This arm joins a robot's drive wheel to a caster and swings on a fixed pin, so that both stay on an uneven floor.

Datum: the wheel's axle; x to the caster, z up, y outward.
- Inboard: gearbox, 40 mm pilot, four M5 x 20 screws on a 52 circle, on the diagonals.
- Outboard: bearing housing, 64 mm spigot 3 long, 100 mm flange, four M6 on an 84 circle, on the axes.
- Pivot at (105, 30): 20 mm pin in flanged bushes of 23 outside. It leaves 23.4 mm for the arm, two 1.5 mm flanges and 0.4 play.
- Fixed 18 mm stop pin at (175, 30), to limit the swing to 2°.
- A 16 mm clamping rod stands on the arm at x = 235, z = 54.
- Caster plate: top at z = 20, two M8 screws from below at x = 265 and 315.
- Wheel load 500 N; drive torque 44 N m at most, on a 180 mm wheel whose middle runs 40 mm outboard of the arm's.
- 50 a year.

The pivot settles the thickness: 23.4 less two flanges and the play leaves 20 mm. I mill the arm from 6061-T6 plate, since the seats for gearbox, housing and bushes must be true to each other.

Strength is no issue. At the pivot the wheel's load gives 500 N × 105 mm = 53 N m. The drive adds its 44 N m, and its thrust of 489 N, 30 mm lower, another 15. On a section of about 8,400 mm³ after the bore, that is 13 MPa. As the wheel runs 40 mm outboard, its thrust also bends the arm sideways with 20 N m, on about 1,960 mm³: another 10 MPa. Its load twists the arm with 20 N m, for some 11 MPa of shear. Together that is about 30 MPa, against a yield of 240.

The hub is wide enough to back the 100 mm flange. Its outer recess is 64 wide and 9 deep: 3 for the spigot, 5 for the gearbox screws' heads and 1 spare. The 11 mm web left behind it gives those screws 9 mm of thread in the gearbox.

A 23 mm hole surrounds the stop pin. Its 2.5 mm of play at 70 mm from the pivot gives the 2° each way, with no extra stop.

The underside steps up to z = 20 for the caster. The top is flat at z = 54 where the rod stands.

The model, in CadQuery:

```python
"""Far rocker. The rocker of the far side: y = 0 is its middle, and +y its outer face. z = 0 is the floor, 90 below the wheel's axle."""

import cadquery as cq

PITCH = {3: 0.5, 4: 0.7, 5: 0.8, 6: 1, 8: 1.25, 10: 1.5, 12: 1.75}  # ISO 261 coarse
TAP_DRILL = {3: 2.5, 4: 3.3, 5: 4.2, 6: 5, 8: 6.8, 10: 8.5, 12: 10.2}
CLEARANCE = {3: 3.4, 4: 4.5, 5: 5.5, 6: 6.6, 8: 9, 10: 11}  # ISO 273 medium
LEAD_IN = 0.5
BAY_X = 212
SHELF_T = 10
WHEEL_D = 180
AXLE_Z = WHEEL_D / 2
ROCKER_T = 20
ROCKER_HUB_R = 52
ROCKER_RECESS = (64, 9)
ROCKER_PIVOT_X = 105
ROCKER_PIVOT_Z = 120
ROCKER_TOP = 144
ROCKER_STOP_X = ROCKER_PIVOT_X + 70
ROCKER_STOP_HOLE = 23
LOCK_X = 235
CASTER_X = 290
CASTER_H = 100
PAD_SCREWS = 50
HOUSING_PCD = 84
GEARBOX_PILOT = 40
GEARBOX_PCD = 52
BUSH_D = 23
SIDES = (-1, 1)

SHELF_TOP = CASTER_H + SHELF_T

outer = cq.Workplane("XZ", origin=(0, ROCKER_T / 2, 0))
hub = cq.Workplane("XZ", origin=(0, ROCKER_T / 2, AXLE_Z))
end = CASTER_X + PAD_SCREWS / 2 + 20

# corners are (x, z) or (x, z, radius)
outline = [
    (-ROCKER_HUB_R, AXLE_Z - ROCKER_HUB_R, 45),
    (ROCKER_HUB_R - 15, AXLE_Z - ROCKER_HUB_R, 45),
    (ROCKER_PIVOT_X - 25, AXLE_Z, 40),
    (BAY_X - 5, AXLE_Z + 8, 20),
    (BAY_X + 12, SHELF_TOP, 20),
    (end, SHELF_TOP),
    (end, SHELF_TOP + 26, 8),
    (LOCK_X + 25, ROCKER_TOP, 100),
    (-ROCKER_HUB_R, ROCKER_TOP, 45),
]
rocker = (
    cq.Workplane("XZ")
    .polyline([p[:2] for p in outline])
    .close()
    .extrude(ROCKER_T / 2, both=True)
)
for x, z, *radius in outline:
    if radius:
        rocker = rocker.edges(cq.selectors.NearestToPointSelector((x, 0, z))).fillet(radius[0])

# gearbox recess and pilot, and the pivot's bush
recess_d, recess_deep = ROCKER_RECESS
rocker = (
    rocker.copyWorkplane(outer)
    .pushPoints([(0, AXLE_Z)])
    .circle(recess_d / 2)
    .cutBlind(recess_deep)
    .pushPoints([(0, AXLE_Z)])
    .circle(GEARBOX_PILOT / 2)
    .cutBlind(ROCKER_T)
    .pushPoints([(ROCKER_PIVOT_X, ROCKER_PIVOT_Z)])
    .circle(BUSH_D / 2)
    .cutBlind(ROCKER_T)
)
# a chamfer at each mouth
rocker = (
    rocker.faces("<Y or >Y")
    .edges("%CIRCLE")
    .filter(lambda e: e.IsClosed())
    .chamfer(LEAD_IN)
)

# screws of the gearbox and the housing
rocker = (
    rocker.copyWorkplane(hub)
    .polarArray(GEARBOX_PCD / 2, 45, 360, 4)
    .circle(CLEARANCE[5] / 2)
    .cutBlind(ROCKER_T)
    .polarArray(HOUSING_PCD / 2, 0, 360, 4)
    .circle(CLEARANCE[6] / 2)
    .cutBlind(ROCKER_T)
)

rocker = (
    rocker.copyWorkplane(outer)
    .pushPoints([(ROCKER_STOP_X, ROCKER_PIVOT_Z)])
    .circle(ROCKER_STOP_HOLE / 2)
    .cutBlind(ROCKER_T)
)

# Blind threads: the core is drilled three pitches deeper.
pad_screws = [(CASTER_X + s * PAD_SCREWS / 2, 0) for s in SIDES]
rocker = (
    rocker.copyWorkplane(cq.Workplane("XY", origin=(0, 0, SHELF_TOP)))
    .pushPoints(pad_screws)
    .circle(8 / 2)
    .cutBlind(17)
    .pushPoints(pad_screws)
    .circle(TAP_DRILL[8] / 2)
    .cutBlind(17 + 3 * PITCH[8])
)

result = rocker
```
